The forearm of our robot arm is a long bent tube, and no key reaches through it to the joint at its root. Design the piece between the two. Datum: centre of the joint's output face, Z along the forearm, angles from the top.

- Joint: 35 mm output with a 14 mm boss, 2.5 mm high; six M3 threads on a 28 mm circle at 30°, 90° and so on; a 2 mm pin on that circle at 60°, 3 mm high. The fixed elbow housing, 72 mm across, ends at z = -1.
- Forearm: bore 61 mm, 34.5 mm deep, from z = 7.5. Six M3 countersunk screws come in radially at z = 24, at 30°, 90° and so on. A 2 mm pin sits at radius 32.5 mm, 0°.
- A 3.3 mm cable passes the centre.

Bending is 20 N m at rest and 60 N m at peak; twist peaks at 20 N m. 400 a year, used indoors.

Two steps solve the access: screw a short open cup to the joint, then slide the forearm over it. Nearly every face is round, so it is turned from 6061-T6; holes and a slot are milled.

- The floor is 6 mm thick, with a 14 mm bore that centres on the boss. The pin's slot is radial, so it sets the angle without fighting that fit.
- The cup's 52 mm bore leaves room for a key on all six screws.
- The spigot, 60.96 mm across and 28.5 mm long, fits the forearm's bore with 0.04 mm of play. Its wall is 4.5 mm, tapped right through for the radial screws. At 60 N m it sees under 7 MPa in the section through those holes.
- Peak twist puts 20 / 0.0305 / 6 = 109 N on each radial screw.
- A 72 mm collar continues the elbow's outline and stays 0.5 mm off it. A reamed hole in its shoulder takes the forearm's pin.

The part in CadQuery (millimetres):

```python
"""Forearm adapter. The joint's output face, z = 0 in the brief, lies at Z = 52 here; X points to the top."""

import math
import cadquery as cq

SEAM_GAP = 0.5  # between two links that turn on each other
SLIP = 0.02
LEAD_IN = 0.4
CLEARANCE = {2: 2.4, 2.5: 2.9, 3: 3.4, 4: 4.5, 5: 5.5}


class Size:
    """One size of module. Z runs from the mounting face on the output bearing back to the drive board."""

    def __init__(self, flange, pilot, output, dowel):
        self.flange = flange  # output flange: diameter, thickness
        self.pilot = pilot  # the flange's boss and the bore of the output bearing
        self.output = output  # screws that hold the next link: circle, thread, count
        self.dowel = dowel  # diameter, length

    lip_bore = property(lambda s: s.flange[0] + 2)


SMALL = Size(flange=(35, 6), pilot=14, output=(28, 3, 6), dowel=(2, 6))
DOWEL_SLOT = 1  # the dowel in a lip or a turned plate is free by so much along the radius, so that the seat or pilot alone centres


class Barrel:
    """The domed barrel of a link that holds a module; lengths count from the centre of its dome."""

    def __init__(self, radius, seam, mount):
        self.radius = radius
        self.seam = seam
        self.mount = mount  # the module's mounting face


BARREL_4 = Barrel(radius=36, seam=51, mount=46)
BAND_FROM = 59.5
ADAPTER_SPIGOT, ADAPTER_BORE, ADAPTER_PLATE, ADAPTER_END = 61, 52, 6, 88
ADAPTER_DOWEL = (32.5, 0)
ADAPTER_SCREWS = (3, 6, 76, 8)  # radial, through the forearm's wall: thread, count, Z, length


def polar(radius, angle):
    return radius * math.cos(math.radians(angle)), radius * math.sin(math.radians(angle))


def ring_of(circle, count, first=0.0):
    return [polar(circle / 2, first + 360 * k / count) for k in range(count)]


def chamfered(corners):
    """The points of a half section (radius, z); a third number at a corner breaks it by so much."""
    points = []
    for before, (r, z, *size), after in zip(corners[-1:] + corners[:-1], corners, corners[1:] + corners[:1]):
        ways = [(p[0] - r, p[1] - z) for p in (before, after)]
        points += [(r + a * size[0] / math.hypot(a, b), z + b * size[0] / math.hypot(a, b)) for a, b in ways] if size else [(r, z)]
    return points


def output_dowel_angle(s):
    return 180 / s.output[2]


ADAPTER_FACE = BARREL_4.mount + SMALL.flange[1]
ADAPTER_MODULE = cq.Plane(origin=(0, 0, BARREL_4.mount), xDir=(0, 1, 0), normal=(0, 0, -1))


def adapter_angles():
    return [360 * (k + 0.5) / ADAPTER_SCREWS[1] for k in range(ADAPTER_SCREWS[1])]


def adapter_section():
    r, front, floor, spigot, pilot, recess = BARREL_4.radius, BARREL_4.seam + SEAM_GAP, ADAPTER_FACE + ADAPTER_PLATE, (ADAPTER_SPIGOT - 2 * SLIP) / 2, SMALL.pilot / 2, SMALL.lip_bore / 2
    return [(pilot, ADAPTER_FACE, LEAD_IN), (recess, ADAPTER_FACE), (recess, front), (r, front, 0.3), (r, BAND_FROM, 0.2), (spigot, BAND_FROM), (spigot, ADAPTER_END, 0.8),
            (ADAPTER_BORE / 2, ADAPTER_END, LEAD_IN), (ADAPTER_BORE / 2, floor), (pilot, floor, 1)]


part = cq.Workplane("XZ").polyline(chamfered(adapter_section())).close().revolve(360, (0, 0, 0), (0, 1, 0))

# screws and dowel slot of the output flange
plate = cq.Workplane(ADAPTER_MODULE).workplane(offset=-SMALL.flange[1])
circle, thread, count = SMALL.output
part = part.cut(plate.pushPoints(ring_of(circle, count)).circle(CLEARANCE[thread] / 2).extrude(-ADAPTER_PLATE))

slot_width = SMALL.dowel[0] + SLIP
part = part.cut(
    plate.pushPoints([polar(circle / 2, output_dowel_angle(SMALL))])
    .slot2D(DOWEL_SLOT + slot_width, slot_width, output_dowel_angle(SMALL))
    .extrude(-ADAPTER_PLATE)
)

# radial threads in the spigot
thread, _, along, _ = ADAPTER_SCREWS
for angle in adapter_angles():
    face = cq.Plane(origin=(*polar(ADAPTER_SPIGOT / 2, angle), along), xDir=(0, 0, 1), normal=(*polar(1, angle), 0))
    part = part.cut(cq.Workplane(face).circle(thread / 2).extrude(-((ADAPTER_SPIGOT - ADAPTER_BORE) / 2 + 1)))

# reamed dowel hole in the band, with the drill's point
r, depth = SMALL.dowel[0] / 2, SMALL.dowel[1] / 2 + 1
dowel_hole = (
    cq.Workplane("XZ", origin=(*polar(*ADAPTER_DOWEL), BAND_FROM))
    .polyline([(0, 1), (r, 1), (r, -depth), (0, -depth - 0.36 * r)])
    .close()
    .revolve(360, (0, 0, 0), (0, 1, 0))
)

result = part.cut(dowel_hole)
```
